This is the outer cover of a bench instrument that holds mains and high-voltage parts. It closes the top and both sides and is lifted off for service.

The case inside is 396.6 wide, 275 high and 256 deep. Measure depth from the front panel's face and height from the case's lower edge. Each side has four M4 nuts: at height 152.5, depths 11 and 247; at height 12, depths 55 and 203. Sockets and a pump flange stand up to 18 behind the rear panel and should be sheltered from knocks. Front controls should sit under a brow.

An earth lead plugs onto a tab inside the top. The whole instrument must stay within 450 wide and 340 high, on feet that put the case's lower edge 23.5 above the bench. It carries nothing but its own weight. Room air, wiped with isopropanol. We build 300 a year.

One sheet folded twice does the whole job: an inverted U, 400 wide and 276.5 high, in 1.2 mm DC01. Mild steel takes the spot-welded earth tab, and powder coat takes the wiping. Laser and press brake suit 300 a year.

Inside, the U is 397.6 wide, so it has 0.5 a side over the case before paint. That lets it drop on even when the folds scatter a little; the screws then draw the thin sides in. For the same reason the eight holes are 5 mm over M4 screws.

The cover is 300 deep. It runs 18 past the rear panel, level with the pump flange's face, so a knock from above or the side meets the cover first. At the front it overhangs by 26 at the top, and the side edges slope back to 13 at the foot.

The part in CadQuery (millimetres):

```python
"""Cover.

y runs to the rear from the front panel's face, z up from the cover's top; the case's lower edge lies at z = -276.5.
The screws' heights are listed from the middle of the case's height, 137.5 above that edge.
"""

import cadquery as cq

WIDTH, DEPTH, HEIGHT = 400, 300, 300  # over the cover; the height includes the feet
VISOR_TOP, VISOR_FOOT = 26, 13  # overhang in front of the panel
COVER_T, SHEET, PLATE = 1.2, 1.5, 2  # cover, chassis, front panel
BEND_R = 1.5
COVER_HOLE = 5
WALL_H = 275
REAR_RECESS = 18  # the cover's overhang guards the pump flange and the sockets
REAR_Y = DEPTH - VISOR_TOP - REAR_RECESS  # the rear panel's outside
FOOT_H = 25
CASE_Z = FOOT_H - SHEET  # lower edge of cover and walls
COVER_H = HEIGHT - CASE_Z
MID_Y = (PLATE + REAR_Y) / 2
COVER_WALL_SCREWS = [(MID_Y + side * 118, 15) for side in (-1, 1)]
COVER_BASE_SCREWS = [(MID_Y + side * 74, -125.5) for side in (-1, 1)]


def bent_block(width, height, radius):
    """A block as deep as the cover, standing on its lower edge, with rounded upper edges."""
    return (
        cq.Workplane("XY", origin=(0, -VISOR_TOP, -COVER_H))
        .box(width, DEPTH, height, centered=(True, False, False))
        .edges("|Y and >Z")
        .fillet(radius)
    )


cover = bent_block(WIDTH, COVER_H, BEND_R + COVER_T).cut(
    bent_block(WIDTH - 2 * COVER_T, COVER_H - COVER_T, BEND_R)
)

slant = (
    cq.Workplane("YZ")
    .polyline([(-VISOR_TOP, -BEND_R - COVER_T), (-VISOR_TOP, -COVER_H), (-VISOR_FOOT, -COVER_H)])
    .close()
    .extrude(WIDTH, both=True)
)
cover = cover.cut(slant)

# each screw hole goes through both side walls
holes = (
    cq.Workplane("YZ")
    .pushPoints([(y, h + WALL_H / 2 - COVER_H) for y, h in COVER_WALL_SCREWS + COVER_BASE_SCREWS])
    .circle(COVER_HOLE / 2)
    .extrude(WIDTH, both=True)
)
cover = cover.cut(holes)

result = cover
```
